- Keeps an idler wheel in the middle between two side plates, one spacer on each side.
- It sits on a fixed 20 mm axle. Datum: the wheel's middle plane.
- Inboard neighbour: the face of a 6204 bearing, 59 mm out. Its inner ring is 28.6 mm across; the outer ring turns and mustn't be touched.
- Outboard neighbour: the side plate's face, 69 mm out. The axle must still slide along the plate by hand screws, so leave a little play.
- Side thrust when the robot turns: up to 150 N.
- Wet and gritty.
- 400 a year.

There are 10 mm between bearing and plate. I make the spacer 9.8 mm long, so 0.2 mm is left on each side and the axle can slide when the belt is tensioned.

The outside diameter is the real choice. At 26 mm the spacer stays 1.3 mm inside the edge of the inner ring, and can't rub on the ring that turns. The bore of 20.2 mm slips over the axle. That leaves a wall of 2.9 mm and an area of 210 mm², so 150 N of thrust gives only 0.7 MPa.

Strength therefore doesn't ask for steel. I turn the spacer from 6061 tube, which needs little cutting, and anodise it against the wet. Small chamfers of 0.3 mm on all edges take off the burrs, so that both faces bear flat.

The model, in build123d:

```python
"""Axle spacer. z = 0 is its face on the bearing, 59 mm out from the wheel's middle plane; z runs outward to the side plate."""

from functools import cache
from math import acos, sin, tan
from build123d import *

HUB_HALF = 59
AXLE_D = 20
SPACER_D = 26
FRAME_HALF = 69
FLATS_FROM = FRAME_HALF - 0.2


def outline(corners):
    """A face through corners (x, y) or (x, y, radius)."""
    points, arcs = [Vector(*c[:2]) for c in corners], []
    for k, corner in enumerate(corners):
        p = points[k]
        if len(corner) < 3:
            arcs.append([p])
            continue
        back, on = (points[k - 1] - p).normalized(), (points[(k + 1) % len(points)] - p).normalized()
        r, half = corner[2], acos(back.dot(on)) / 2
        arcs.append([p + back * r / tan(half), p + (back + on).normalized() * (r / sin(half) - r), p + on * r / tan(half)])
    edges = []
    for k, arc in enumerate(arcs):
        edges.append(Edge.make_line(arcs[k - 1][-1], arc[0]))
        if len(arc) > 1:
            edges.append(Edge.make_three_point_arc(*arc))
    face = Face(Wire(edges))
    return face if face.normal_at().Z > 0 else outline(corners[::-1])


def turned(corners):
    """Half the section of a round piece about Z, through (diameter, z) or (diameter, z, chamfer)."""
    points, out = [Vector(c[0] / 2, c[1]) for c in corners], []
    for k, corner in enumerate(corners):
        p, beside = points[k], (points[k - 1], points[(k + 1) % len(points)])
        out += [p + (q - p).normalized() * corner[2] for q in beside] if len(corner) > 2 else [p]
    return Plane.XZ * outline([(p.X, p.Y) for p in out])


@cache
def make_axle_spacer():
    length = FLATS_FROM - HUB_HALF
    with BuildPart() as spacer:
        revolve(turned([(AXLE_D + 0.2, 0, 0.3), (SPACER_D, 0, 0.3), (SPACER_D, length, 0.3), (AXLE_D + 0.2, length, 0.3)]))
    return spacer.part


result = make_axle_spacer()
```
